- Keeps a metal cover from shorting the solder joints of a 5 V circuit board if it is pushed in or something loose gets between.
- Datum: centre of the cover's flat inner face, 78.1 x 58.1 mm.
- Solder legs end 3.4 mm above that face, and a plastic socket body 1 mm above it. The area to protect is at least 56 x 50 mm, centred; the solder legs outside it only hold sockets and the switch, and may touch the cover.
- Case parts rest on the cover beyond 33 mm from centre lengthwise and 28.5 mm crosswise. They are its earth contacts and must stay on bare metal.
- Cover screws pass at (±35, ±23.5) mm.
- Up to about 70 °C, for years, with no load.
- Applied by hand, without a jig; 50,000 a year.

At 5 V almost any plastic insulates, so toughness against a sharp solder leg and easy fitting decide. Self-adhesive PET, 0.2 mm thick, resists piercing, stands 70 °C and takes only a fifth of the 1 mm of room under the socket.

The sheet is 62 x 54 mm. That covers the protected area with 3 mm and 2 mm to spare at each edge, and stays 2 mm and 1.5 mm away from the earth contacts. Someone placing it by eye can therefore be a millimetre out without harm.

It ends short of the screws, so it needs no holes and fits either way round. The R2 corners suit a steel-rule die and are slower to peel than sharp ones.

The model, in FreeCAD:

```python
"""Insulating film."""

import FreeCAD as App
import Part
from FreeCAD import Vector

FILM_L, FILM_W, FILM_R, FILM_T = 62, 54, 2, 0.2

film = Part.makeBox(FILM_L, FILM_W, FILM_T, Vector(-FILM_L / 2, -FILM_W / 2, 0))
corners = [
    e for e in film.Edges
    if abs(e.Vertexes[0].Z - e.Vertexes[1].Z) > FILM_T / 2
]
result = film.makeFillet(FILM_R, corners)

Part.show(result)
```
